Please design the guard that keeps fingers out of a coffee grinder while beans still run in. It stands in the bean hopper, over a round throat of 32.4 mm bore; heights are from the seats at the throat's mouth. The hopper's floor rises from there at about 33° on all four sides. Two round seats, 12 mm across at the mouth and slightly tapered, lie 26 mm to either side of the throat's axis. A 3.5 mm screw, with a head about 6.7 mm across, comes down through each seat and holds the hopper too. The burrs' shaft turns 37 mm below the seats. The lid comes down to 58 mm above them. Beans are up to 10.5 mm long, and the test finger is 12 mm thick and jointed. It touches food, and carries only beans and the push of a hand. 20,000 a year.

A grille over the throat would hold beans back, so I use a roof: beans slide in beneath it from all sides, and a finger has to bend round its rim. The roof is 68 mm across, 18 mm beyond the throat all round. Its rim is 26 mm above the seats. The floor has risen 11 mm by then, which leaves about 12.5 mm square to the slope at the tightest place, enough for a single 10.5 mm bean. The test finger can start in there, so its reach is to be tested. Beans that crowd in together may bridge a gap of only 1.2 bean lengths, so the flow from a full hopper is to be tested as well.

The roof is a shallow cone of about 12°, so a few last beans may stay on it. Two legs 11.6 mm thick stand in the seats. They are hollow from the top, with an 8 mm bore, so the screw and its driver go down inside and clamp a 2.5 mm floor. Polypropylene suits food and moulds in a plain two-part tool, parted at the rim.

CAD program (FreeCAD, mm):

```python
"""Finger guard."""

import math

import FreeCAD as App
import Part
from FreeCAD import Vector

WALL = 2.5
DRAFT = 0.6
GUARD_LEGS = [(-26, 0), (26, 0)]
GUARD_GAP = 26


def post(points, d, z, taper=DRAFT):
    """Round posts from z[0] down to z[1], narrowing on the way."""
    height = z[0] - z[1]
    r_end = d / 2 - height * math.tan(math.radians(taper))
    return [Part.makeCone(r_end, d / 2, height, Vector(x, y, z[1])) for x, y in points]


profile = Part.makePolygon([
    Vector(0, 0, GUARD_GAP + 7),
    Vector(31.5, 0, GUARD_GAP),
    Vector(34, 0, GUARD_GAP),
    Vector(34, 0, GUARD_GAP + 1.5),
    Vector(0, 0, GUARD_GAP + 9),
    Vector(0, 0, GUARD_GAP + 7),
])
guard = Part.Face(profile).revolve(Vector(0, 0, 0), Vector(0, 0, 1), 360)
legs = post(GUARD_LEGS, 11.6, (GUARD_GAP + WALL, 0))
bores = post(GUARD_LEGS, 8, (GUARD_GAP + 9, WALL))
holes = [Part.makeCylinder(3.8 / 2, WALL, Vector(x, y, 0)) for x, y in GUARD_LEGS]

result = guard.fuse(legs).cut(bores).cut(holes).removeSplitter()
Part.show(result)
```
